Please design the yoke of a hinged-armature relay, 24,000 a year. It returns the magnetic flux from the core's foot to the armature, and the armature rocks on it through 4 degrees.

Datum: the face on which the core's shoulder stands, on the core's axis; z up, hinge toward -y.

- Core: 9 mm across. Its 4.8 mm tail goes down through the yoke and a 1 mm foot plate under it, and is riveted there, which swells it to fill a 5 mm hole.
- Armature: 3 mm thick, underside at z 25.6 when shut, lying flat on the yoke and on the core's 0.05 mm film within hundredths of a millimetre. It rocks about a line at y -14.5. Its neck is 15 mm wide between notches 3.45 mm long. A spring pulls its tail down with 13.1 N, 7 mm behind that line. When it is shut, the contacts' springs also push it up, with 8.4 N at y 23.5.
- Bobbin: 20 mm across, standing on the datum face. Its ears hang down 2 mm at y ±1.5, 18.8 mm apart. Under them the coil's tags, 22.1 mm apart, reach back to y -4.5, with the winding's ends wrapped round them.
- Base: cheeks 22.2 mm apart at y -12 to -7.5. A 6 mm staking tool comes down at (±6.25, 11.7).

The relay sits indoors, under a dust cover.

The yoke is an L of 3 mm soft steel, stamped and bent from strip 22 mm wide. Its upright has 22 x 3 = 66 mm2 for the flux, against 64 mm2 in the 9 mm core. The tightest place is the seat between the horns and their run-outs, 14.4 x 3 = 43 mm2. To hold the relay's springs, 0.41 N m about the hinge, the core's 10 mm pole must pull with 0.41 / 0.0145 = 28 N, which takes 0.95 T and 75 µWb. That makes 1.7 T in the seat, and soft steel carries it, below its saturation at about 2.1 T.

A bend can't place the armature's seat within hundredths. The seat is therefore ground after bending, measured from the face that the core stands on, and nickel plating follows. The film on the core keeps a gap of 0.05 mm, so that the armature doesn't stick. Any step between seat and film would add to that gap and cost holding force.

Two horns rise 4 mm beside the seat, 1 mm above the armature. They are 15.4 mm apart, which gives the neck 0.2 mm a side, and the armature's notches fit round them. Their inner top corners are rounded to lead the neck in. A small run-out beside each horn lets the grinding wheel finish the seat.

The inside bend of 1.5 mm ends where the bobbin's flange begins. The toe narrows to 18 mm between the bobbin's ears and stops at y 7, clear of the staking tool.

The model, in build123d:

```python
"""Relay yoke. Here z counts from the relay's board: the datum face, on which the core's shoulder stands, lies at z 6.4."""

from build123d import *

FOOT_Z = 2.4
FOOT_SHEET = 1
YOKE_WIDTH, YOKE_SHEET, YOKE_BEND, YOKE_Z = 22, 3, 1.5, FOOT_Z + FOOT_SHEET
TOE_WIDTH, TOE_Y = 18, (-7, -1, 7)  # the yoke narrows between the coil's tags
HORN_GAP, HORN_HIGH, HORN_LEAD = 15.4, 4, 1
HEEL_Y = -14.5
POLE_Z = 32
CORE_TAIL = 5
POLE = (10, 1.2)
RUN_OUT = (0.5, 0.3)  # for the wheel, beside each horn: width and depth
BOBBIN_PLAY = 0.3  # under the pole, so that the core's shoulder always seats on the yoke
BOBBIN_Z = (YOKE_Z + YOKE_SHEET, POLE_Z - POLE[1] - BOBBIN_PLAY)
CUT = Mode.SUBTRACT
ON = (Align.CENTER, Align.CENTER, Align.MIN)


def both(half, middle=0):
    return middle - half, middle + half


def rods(d, z, at=((0, 0),), mode=Mode.ADD):
    """Upright cylinders between two heights."""
    with Locations(*[(x, y, min(z)) for x, y in at]):
        Cylinder(d / 2, abs(z[1] - z[0]), align=ON, mode=mode)


def pull(sketch, span, plane=Plane.XY, taper=0, mode=Mode.ADD):
    """Extrudes a sketch between two values of the axis square to its plane; with taper, its walls lean in by that draft."""
    normal = Vector(*(abs(v) for v in plane.z_dir))
    start = Plane(normal * span[0], z_dir=normal * (span[1] - span[0]))
    prism = extrude(Pos(start.origin) * plane.location * sketch, abs(span[1] - span[0]), dir=start.z_dir, mode=Mode.PRIVATE if taper else mode)
    if taper:
        add([solid.draft(solid.faces().filter_by(start, reverse=True), start, taper) for solid in prism.solids()], mode=mode)


def outline(*points):
    with BuildSketch(mode=Mode.PRIVATE) as sketch:
        Polygon(*points, align=None)
    return sketch.sketch


def mirrored(*points):
    """An outline from its right half."""
    return outline(*points, *[(-x, y) for x, y in points[::-1]])


def strip(points, thick, radius):
    """The section of a bent sheet whose middle runs through the points; radius is the inside one."""
    line = [Vector(*p) for p in points]
    ways = [(b - a).normalized() for a, b in zip(line, line[1:])]
    sides, corners = {1: [], -1: []}, []
    for point, before, after in zip(line, ways[:1] + ways, ways + ways[-1:]):
        mitre = Vector(0, 0, 1).cross(before + after) / (1 + before.dot(after))
        left = before.cross(after).Z
        for side, edge in sides.items():
            edge.append(point + mitre * (side * thick / 2))
            if abs(left) > 1e-6:
                corners.append((edge[-1], radius if side * left > 0 else radius + thick))
    with BuildSketch(mode=Mode.PRIVATE) as sketch:
        Polygon(*sides[-1], *sides[1][::-1], align=None)
        for corner, r in corners:
            fillet(sketch.vertices().sort_by_distance(corner)[0], r)
    return sketch.sketch


def spread(pattern, places):
    """The points of a pattern at each of several places."""
    return [(x + u, y + v) for x, y in places for u, v in pattern]


YOKE_SECTION = spread([(TOE_Y[2] - YOKE_SHEET / 2, YOKE_Z), (HEEL_Y, YOKE_Z), (HEEL_Y, POLE_Z + HORN_HIGH - YOKE_SHEET / 2)], [(YOKE_SHEET / 2, YOKE_SHEET / 2)])
stock = 0

horn, (wide, deep) = HORN_GAP / 2, RUN_OUT
notch = mirrored((horn - wide * (1 + stock / deep), POLE_Z + stock), (horn, POLE_Z - deep), (horn, POLE_Z + HORN_HIGH))
with BuildPart() as yoke:
    pull(strip(YOKE_SECTION, YOKE_SHEET, YOKE_BEND), both(YOKE_WIDTH / 2), Plane.YZ)
    pull(mirrored((YOKE_WIDTH / 2, HEEL_Y), (YOKE_WIDTH / 2, TOE_Y[0]), (TOE_WIDTH / 2, TOE_Y[1]), (TOE_WIDTH / 2, TOE_Y[2])), (YOKE_Z, POLE_Z + HORN_HIGH), mode=Mode.INTERSECT)
    # the armature rocks between two horns, which have a lead-in for its neck
    pull(notch, (HEEL_Y, HEEL_Y + YOKE_SHEET), Plane.XZ, mode=CUT)
    fillet(yoke.edges().filter_by(Axis.Y).group_by(Axis.Z)[-1].sort_by(Axis.X)[1:3], HORN_LEAD)
    rods(CORE_TAIL, (YOKE_Z, BOBBIN_Z[0]), mode=CUT)

result = yoke.part
```
